Front half of a toy robot's head: it shows the face and carries a tinted visor. 60,000 a year, for indoor play.

Datum: head centre, on the seam plane between the halves; x sideways, z up.

- Rear half: meets it at the seam. Four 2.3 x 8 mm tapping screws come from behind at x ±24, z +30.5 and x ±30.5, z -25.5. Each comes in a tube whose end has a 5.2 mm socket, 1.2 mm deep, with its floor 8 mm in front of the seam. Behind a 0.8 mm skin, its edge has a rebate 1.5 mm deep, at z -28.7 to -17.8 and from z +15.8 up over the top.
- Neck, fixed: 58 mm across up to z -38.9, then a groove 43 mm across up to z -35.9, under a 48.4 mm collar with a 2.8 mm notch in front.
- Visor: 63 mm wide, z -22.5 to +12.1, with a 1.6 mm flange behind the wall and 2.4 mm eyes at x ±19, z -24.9 and +14.5.
- Ear lenses, half in each shell: axis along x at z -0.9, 28.8 mm across, with a flange 31.2 x 1.3 mm whose inner face is at x ±45.6.
- Loads: 100 N down on the top, 50 N on the visor, falls from 0.75 m.

The face must be one clean piece that holds a visor of another colour and closes round the neck. I mould it in ABS, which takes falls and can be heat-staked, with a 1.6 mm wall that opens straight to the front.

Four 2.2 mm pegs pass through the visor's eyes and are melted to 3.8 mm heads. If 50 N fell on one peg, it would see 50 / 3.8 mm² = 13 MPa.

A shelf sits in the neck's groove, and a 2.4 mm rib in the notch keeps the face forward. Half-round grooves trap the ear flanges, with a rib behind each. Four 5 mm bosses take the screws. Above and below the ears' openings, a lip 1.3 mm high runs on past the seam and lines up the two walls.

Brow, visor frame, crest, ear pads and ribbed mouth are relief in the same wall. The dome's centre lies 1.2 mm behind the seam, so that its sides have draft there.

CAD program (CadQuery, mm):

```python
"""Head front. The origin is on the floor under the robot: the head's centre, the brief's datum, is at z = 208.5. The face looks toward -y."""

import math
import cadquery as cq

WALL = 1.6
DRAFT = 0.6  # degrees
SLOPE = math.tan(math.radians(DRAFT))
GAP = 0.2
CORE = 1.2  # depth in the wall to which the visor's pegs and the mouth's backing are rooted
FAR = 70  # beyond the skin
PILOT_D = 1.9
BOSS_D = 5
PEG_D, STAKE_D, STAKE_H = 2.2, 3.8, 1  # heat stakes behind the visor
MEET_Y = -8  # where the rear shells' tubes meet the front shells' bosses
LIP_H, LIP_SKIN, LIP_PLAY = 1.3, 0.8, 0.08  # a lip of each front shell lies in a rebate behind the rear shell's skin
RELIEF = 0.7
NECK_R, NECK_Z, THROAT_R, COLLAR_R, COLLAR_Z = 29, 169.6, 21.5, 24.2, 172.6
NECK_KEY = 2.4  # a rib of each head shell in a notch of the collar keeps the head facing forward
HEAD_Z, HEAD_R, HEAD_DEPTH, HEAD_LEAN = 208.5, 49.3, 43.4, 1.2  # each dome's centre lies HEAD_LEAN past the seam, for draft
FACE_H, BROW_H, BEZEL_H, PAD_H, CREST_H = 1.4, 2.1, 2.2, 3.2, 2.7  # above the helmet
FACE = [(9, 171, 9), (29, 176, 9), (42, 184, 3), (47.5, 196, 3), (47.5, 216, 3), (32.6, 233.2, 1.5), (28.4, 234.2, 1.5), (24.5, 228.6, 1.5)]
BROW = [(26.2, 225.4, 1), (29.8, 230.2, 1), (43.4, 217, 1), (45.2, 219.8, 1), (32.8, 233.7, 1.5), (28.2, 234.7, 1.5), (24.3, 229.1, 1.5)]
CREST = [(22.4, 235.2, 3), (15.6, 243.6, 4), (14, 252, 4), (14, 266, 1)]
STRIP, STRIP_END = [(8.6, 243.6, 2.5), (8.6, 266, 1)], 3  # a panel sunk into the crest, and how far from the seam it ends
PAD = [(-5, 175.4, 1), (5, 177.6, 2), (14, 183, 3), (15, 193, 3), (17.6, 206, 5), (17.8, 219.5, 3), (20.8, 229, 3), (12, 235, 3), (-5, 241.4, 1)]  # depth, height
BUMP_ANGLE = 37.5  # from upright
BUMP = [(8.2, 46), (7.4, 50.2), (6.2, 51.8), (4.3, 52.3), (3.6, 53.9), (0, 54.3)]  # radius, distance from the head's centre
BUMP_HOLLOW = [(5.6, 44), (5, 49.8), (2.4, 50.8), (2, 52.2), (0, 52.5)]
MOUTH = [(8.7, 174.4, 0.6), (10.4, 182.4, 0.6)]
MOUTH_RIBS, MOUTH_DEPTH, CHIN_AXIS = 4, (0.5, 1.3), 11  # CHIN_AXIS: the centre of the chin's curve in plan
MOUTH_SLIT = (7, 1.2, 176.4)  # width, height, place
HEAD_SCREWS = [(s * x, z) for x, z in ((24, 239), (30.5, 183)) for s in (-1, 1)]
HEAD_LIPS = [(180, 190.5), (224.5, 262)]  # below and above the ears
EAR_Z, EAR_R, EAR_FLANGE_R, EAR_X = 207.6, 14.4, 15.6, 45.6
EAR_FLANGE_T, EAR_RIB = 1.3, (1.8, 14)  # the flange, and the thickness and width of the ribs behind it
VISOR = [(13, 186, 12), (29.4, 190, 3), (31.8, 203, 10), (30.8, 215, 3), (14, 220.6, 13)]
VISOR_PEGS = [(s * 19, z) for s in (-1, 1) for z in (183.6, 223)]
LENS_FIT = 0.15
LENS_SEAT = 0.06
LENS_T = 1.6
FRONT_HALF = cq.Workplane("XY").box(200, 100, 300, centered=False).translate((-100, -100, -10))


def both(points):
    """A symmetric outline from its +x side, listed upward."""
    return points + [(-p[0], *p[1:]) for p in reversed(points)]


def outline(points, y=0, inset=0, rounding=1):
    """A wire on the front view through corners (x, z), anticlockwise. A corner is rounded over its third number."""
    corners = [cq.Vector(p[0], y, p[1]) for p in points]
    ways = [(b - a).normalized() for a, b in zip(corners, corners[1:] + corners[:1])]
    inward = [cq.Vector(-w.z, 0, w.x) for w in ways]
    corners = [c + (inward[k - 1] + inward[k]) * (inset / (1 + inward[k - 1].dot(inward[k]))) for k, c in enumerate(corners)]
    sides = [(b - a).Length for a, b in zip(corners, corners[1:] + corners[:1])]
    arcs = []
    for k, (p, c) in enumerate(zip(points, corners)):
        reach = min(p[2] if len(p) > 2 else rounding, 0.47 * sides[k - 1], 0.47 * sides[k])
        arcs.append(cq.Edge.makeTangentArc(c - ways[k - 1] * reach, ways[k - 1], c + ways[k] * reach))
    edges = []
    for a, b in zip(arcs, arcs[1:] + arcs[:1]):
        edges += [a, cq.Edge.makeLine(a.endPoint(), b.startPoint())]
    return cq.Wire.assembleEdges(edges)


def prism(points, inset=0, near=1, far=-FAR, draft=0, rounding=1):
    """The outline drawn out along y from near to far; with draft it narrows on the way."""
    start = outline(points, near, inset, rounding)
    if draft:
        end = outline(points, far, inset + abs(far - near) * math.tan(math.radians(draft)), rounding)
        solid = cq.Solid.makeLoft([start, end], True)
    else:
        solid = cq.Solid.extrudeLinear(cq.Face.makeFromWires(start), cq.Vector(0, far - near, 0))
    return cq.Workplane(obj=solid)


def turned(profile, axis=cq.Plane.XY()):
    """A profile of (radius, height) points, closed along its axis and revolved."""
    ends = [(0, p[1]) for p in (profile[-1], profile[0]) if p[0]]
    solid = cq.Workplane("XZ").polyline(profile + ends).close().revolve(360, (0, 0, 0), (0, 1, 0)).val()
    return cq.Workplane(obj=solid.moved(axis.location))


def toward(x, y, z):
    """A plane at that point whose normal points to the rear."""
    return cq.Plane((x, y, z), (1, 0, 0), (0, 1, 0))


def helmet(proud=0):
    """Half an ellipsoid in front of the seam, round as seen from the front."""
    ball = cq.Solid.makeSphere(HEAD_R + proud, cq.Vector(0, 0, 0), cq.Vector(0, 0, 1), -90, 90, 180)
    ball = ball.moved(cq.Plane((0, 0, 0), (0, 0, 1), (1, 0, 0)).location)
    flatten = cq.Matrix([[1, 0, 0, 0], [0, (HEAD_DEPTH + proud) / (HEAD_R + proud), 0, 0], [0, 0, 1, 0]])
    return cq.Workplane(obj=ball.transformGeometry(flatten)).translate((0, HEAD_LEAN, HEAD_Z)).intersect(FRONT_HALF)


def surface_y(proud, x, z):
    """Where the front of the helmet lies at (x, z)."""
    across = math.hypot(x, z - HEAD_Z) / (HEAD_R + proud)
    return HEAD_LEAN - (HEAD_DEPTH + proud) * math.sqrt(1 - across**2)


def eased(block, skin, size, bevel=False):
    """What a block has in common with a form, with the edges in the form's skin rounded or bevelled, except along the seam."""
    shell = skin.shells().val()

    def in_skin(edge):
        middle = edge.positionAt(0.5)
        return middle.y < -0.01 and shell.distance(cq.Vertex.makeVertex(*middle.toTuple())) < 0.01

    rim = block.intersect(skin).edges().filter(in_skin)
    return rim.chamfer(size) if bevel else rim.fillet(size)


def raised(block, height, radius, inset):
    """What a block adds to the helmet, up to that height above it; with inset, to the room under it."""
    return block.intersect(helmet(height - inset)) if inset else eased(block, helmet(height), radius)


def crested_helmet(inset):
    """Half the helmet with its crest, ear pads and bumps, facing front; with inset, the room under it."""
    pad = prism(PAD, inset, 30, 30 + FAR).rotate((0, 0, 0), (0, 0, 1), -90)
    pad = raised(pad, PAD_H, 2, inset)
    crest = raised(prism(both(CREST), inset - 0.4, far=-50, draft=1), CREST_H - RELIEF / 2 * bool(inset), 0.9, inset)
    hollow = [(r + (WALL - inset) * (r > 0), h + WALL - inset) for r, h in BUMP_HOLLOW]
    bump = turned(hollow if inset else BUMP)
    form = helmet(-inset).union(pad).union(pad.mirror("YZ")).union(crest)
    for side in (-1, 1):
        placed = bump.rotate((0, 0, 0), (0, 1, 0), side * BUMP_ANGLE).translate((0, 0, HEAD_Z))
        form = form.union(placed.intersect(FRONT_HALF))
    if not inset:
        form = form.cut(prism(both(STRIP), -0.8, -50, -STRIP_END, 1.5).cut(helmet(CREST_H - RELIEF)))
    return form


def head_form(inset=0):
    """Half the helmet, with the face; with inset, the room under it."""
    form = crested_helmet(inset).union(raised(prism(both(FACE), inset), FACE_H, 2, inset))
    if not inset:
        bezel = prism(both(VISOR), -2.1).cut(prism(both(VISOR), near=2))
        form = form.union(eased(prism(both(BROW)), helmet(BROW_H), 0.6, bevel=True))
        form = form.union(raised(bezel, BEZEL_H, 0.8, inset))
    return form


def past_seam(form, depth):
    """A form's face on the seam, drawn out into the rear shell."""
    return cq.Workplane(obj=cq.Solid.extrudeLinear(form.faces(">Y").val(), cq.Vector(0, depth, 0)))


def boss(at, length, d=BOSS_D):
    """The boss that a screw cuts into, with a lead-in on its tip and on its pilot hole."""
    pilot = PILOT_D / 2
    hole = turned([(pilot - SLOPE * (length - 0.5), -length), (pilot, -0.5), (pilot + 0.3, 0)], at)
    return turned([(d / 2 + SLOPE * length, -length), (d / 2, -0.3), (d / 2 - 0.3, 0)], at).cut(hole)


def rod(x, z, d, near=-10, far=-FAR):
    return cq.Workplane(toward(x, far, z)).circle(d / 2).extrude(near - far)


def stakes(places):
    """Pegs on the inside of the wall that pass through the visor's flange, melted down to heads."""
    root, wall = helmet(FACE_H - CORE), helmet(FACE_H - WALL)
    seat = LENS_SEAT + LENS_T + 0.02
    tip = wall.translate((0, seat + STAKE_H, 0))
    pegs = []
    for x, z in places:
        peg = turned([(PEG_D / 2 + 5 * SLOPE, -5), (PEG_D / 2 - 9 * SLOPE, 9)], toward(x, surface_y(FACE_H - WALL, x, z), z))
        head = rod(x, z, STAKE_D).intersect(wall.translate((0, seat, 0)))
        pegs.append(peg.intersect(root).union(head).cut(tip))
    return pegs


def neck_nest():
    """The head's opening, which sits over the neck and in its groove."""
    return turned([(NECK_R + 0.25, 140), (NECK_R + 0.25, NECK_Z + 0.1), (THROAT_R + GAP, NECK_Z + 0.7), (THROAT_R + GAP, 178)])


def ear_seat(side):
    return cq.Plane((side * EAR_X, 0, EAR_Z), (0, 1, 0), (side, 0, 0))


def ear_hole(side):
    """The opening for an ear lens, and the groove for its flange."""
    profile = [(EAR_FLANGE_R + GAP, -0.1), (EAR_FLANGE_R + GAP, EAR_FLANGE_T + 0.1), (EAR_R + LENS_FIT, EAR_FLANGE_T + 0.15), (EAR_R + LENS_FIT, 10)]
    return turned(profile, ear_seat(side))


def head_shell(standing):
    """The front half of the head: the wall with its lip and what stands on it inside, the keyed shelf that sits in the neck's groove, and the seats of the ears."""
    x, (thick, wide) = EAR_X - 0.1, EAR_RIB
    rib = prism([(x - thick, EAR_Z - wide / 2), (x, EAR_Z - wide / 2), (x, EAR_Z + wide / 2), (x - thick, EAR_Z + wide / 2)], -0.1, -24, -11, DRAFT, 0.3)
    key = prism(both([(NECK_KEY / 2, COLLAR_Z - 1), (NECK_KEY / 2, COLLAR_Z + WALL)]), -0.1, -35, -(THROAT_R + 2 * GAP), DRAFT, 0.3)
    shelf = turned([(45, 150), (45, COLLAR_Z + 1), (THROAT_R - 2, COLLAR_Z - 0.25)])

    room = head_form(WALL)
    hollow = room
    for piece in [shelf, key, rib, rib.mirror("YZ"), *standing]:
        hollow = hollow.cut(piece)
    shell = head_form().cut(hollow)

    # The inner half of the wall runs on past the seam
    lip = past_seam(head_form(LIP_SKIN + LIP_PLAY), LIP_H).cut(past_seam(room, LIP_H + 1))
    for low, high in HEAD_LIPS:
        band = cq.Workplane("XY").box(200, 10, high - low, centered=(True, True, False)).translate((0, 0, low))
        shell = shell.union(lip.intersect(band))

    return shell.cut(neck_nest()).cut(ear_hole(-1)).cut(ear_hole(1))


def mouth():
    """The ribbed recess in the chin."""
    low, pitch = MOUTH[0][1], (MOUTH[1][1] - MOUTH[0][1]) / MOUTH_RIBS
    steps = [(k + share, deep) for k in range(MOUTH_RIBS) for share, deep in ((0.08, 1), (0.35, 0), (0.8, 0))]
    levels = [(low + up * pitch, MOUTH_DEPTH[deep]) for up, deep in [(-0.2, 1), *steps, (MOUTH_RIBS + 0.1, 1)]]
    ribs = [(CHIN_AXIS - surface_y(FACE_H, 0, z) - deep, z) for z, deep in levels]
    return prism(both(MOUTH), near=-20).cut(turned(ribs, cq.Plane((0, CHIN_AXIS, 0), (0, 1, 0), (0, 0, 1))))


width, height, z = MOUTH_SLIT
backing = prism(both(MOUTH), -0.8).intersect(helmet(FACE_H - CORE)).cut(helmet(FACE_H - WALL - 0.5))
slit = prism(both([(width / 2, z - height / 2), (width / 2, z + height / 2)]), near=-COLLAR_R, rounding=0.5)

result = (
    head_shell([boss(toward(x, MEET_Y, z), 30) for x, z in HEAD_SCREWS])
    .union(backing)
    .cut(prism(both(VISOR), near=-10))
    .cut(mouth())
    .cut(slit)
)
for stake in stakes(VISOR_PEGS):
    result = result.union(stake)
```
